Needed: the large gear of a toy quadcopter's rotor drive, 400,000 a year. It takes a motor running at 35,500 rpm down to about 5,700 rpm and runs dry under a vented cover.

Heights count from the lower end of the rotor shaft.
- Pinion: brass, 9 teeth, module 0.3, 20 degrees, profile shift +0.4, its axis 9.75 mm away. It spans 0.8 to 3.8 mm and brings up to 2 mN m.
- Shaft: 1.97 mm steel, knurled over its lowest 3 mm. The gear must stay on it without a key or screw.
- Bush: a bronze face, 4 mm across, 3.4 mm up. In flight the rotor pulls the gear up against it with 0.7 N. Leave 0.2 mm there in the middle position; the shaft moves that much either way.
- The deck beside the bush is 3.5 mm up, and screw posts start 10 mm from the axis.

35,500 over 5,700 is 6.2, so nine pinion teeth ask for 56, and 0.3 × (9 + 56)/2 gives the 9.75 mm. The pinion is shifted by +0.4 to limit undercut, so this gear takes -0.4 and the centres stay put. It comes out 17.2 mm across the tips, clear of the posts.

Acetal runs dry on brass and moulds to fine teeth. The tooth load is 2/1.35 = 1.5 N, small for a 2 mm face. The pinion is 3 mm wide and overlaps that face at both ends of the shaft's play.

A 4.6 mm hub, 3.2 mm long, presses onto the knurl through a 1.9 mm bore with a lead-in at the top. It stands 0.2 mm above the teeth, so the hub meets the bronze and the teeth never touch the deck.

Between hub and rim the web is 0.9 mm thick with six 2.6 mm holes. The thin web keeps the walls even, which helps the gear to shrink round. The holes save 0.04 g but work against that, since the rim shrinks differently beside a hole than between two. Measure the first gears for runout: the tooth tips clear the roots by only 0.075 mm.

The model, in CadQuery:

```python
"""Spur gear. The solid's z = 0 is the lower face of the teeth, 1 mm above the lower end of the shaft.

POD_BOTTOM (the deck's underside), GEAR_Z and SHAFT_BOTTOM are heights from the seam between the craft's shells.
"""

import math
import cadquery as cq

POD_BOTTOM = -11.4
MODULE = 0.3
GEAR_TEETH = 56
SHIFT = 0.4
BACKLASH = 0.06
GEAR_Z, GEAR_W, GEAR_HUB_D, GEAR_BORE, GEAR_WEB_D = -13.9, 2, 4.6, 1.9, 13.8
SHAFT_BOTTOM = -14.9
BUSH_PROUD = 0.1
END_PLAY = 0.4


def polar(radius, angle):
    return radius * math.cos(math.radians(angle)), radius * math.sin(math.radians(angle))


def teeth(count, shift, backlash):
    """An involute outline of 20 degrees, with a tooth on +x."""
    pitch = MODULE * count / 2
    base, tip, root = pitch * math.cos(math.radians(20)), pitch + MODULE * (1 + shift), pitch - MODULE * (1.25 - shift)

    def half_angle(radius):
        involute = [math.tan(a) - a for a in (math.radians(20), math.acos(min(base / radius, 1)))]
        thickness = MODULE * (math.pi / 2 + 2 * shift * math.tan(math.radians(20))) - backlash
        return math.degrees(thickness / (2 * pitch) + involute[0] - involute[1])

    middle = (max(root, base) + tip) / 2
    outline = cq.Workplane("XY")
    for k in range(count):
        for side, radii in ((-1, (root, middle, tip)), (1, (tip, middle, root))):
            a, b, c = (polar(r, 360 * k / count + side * half_angle(r)) for r in radii)
            outline = outline.moveTo(*a) if k == 0 and side == -1 else outline.lineTo(*a)
            outline = outline.threePointArc(b, c)
    return outline.close()


GEAR_HUB = (SHAFT_BOTTOM - GEAR_Z, POD_BOTTOM - BUSH_PROUD - END_PLAY / 2 - GEAR_Z)

recess = cq.Workplane(obj=cq.Solid.makeCone(GEAR_WEB_D / 2, GEAR_WEB_D / 2 - 0.2, 0.55))
hub = cq.Workplane("XY", origin=(0, 0, GEAR_HUB[0])).circle(GEAR_HUB_D / 2).extrude(GEAR_HUB[1] - GEAR_HUB[0])

gear = (
    teeth(GEAR_TEETH, -SHIFT, BACKLASH)
    .extrude(GEAR_W)
    .cut(recess)
    .cut(recess.mirror("XY", (0, 0, GEAR_W / 2)))
    .faces(">Z")
    .workplane(origin=(0, 0, GEAR_W))
    .polarArray((GEAR_HUB_D + GEAR_WEB_D) / 4, 0, 360, 6)
    .hole(2.6)
    .union(hub)
    .faces(">Z")
    .workplane(origin=(0, 0, GEAR_HUB[1]))
    .cskHole(GEAR_BORE, GEAR_BORE + 0.6, 90)
)

result = gear
```
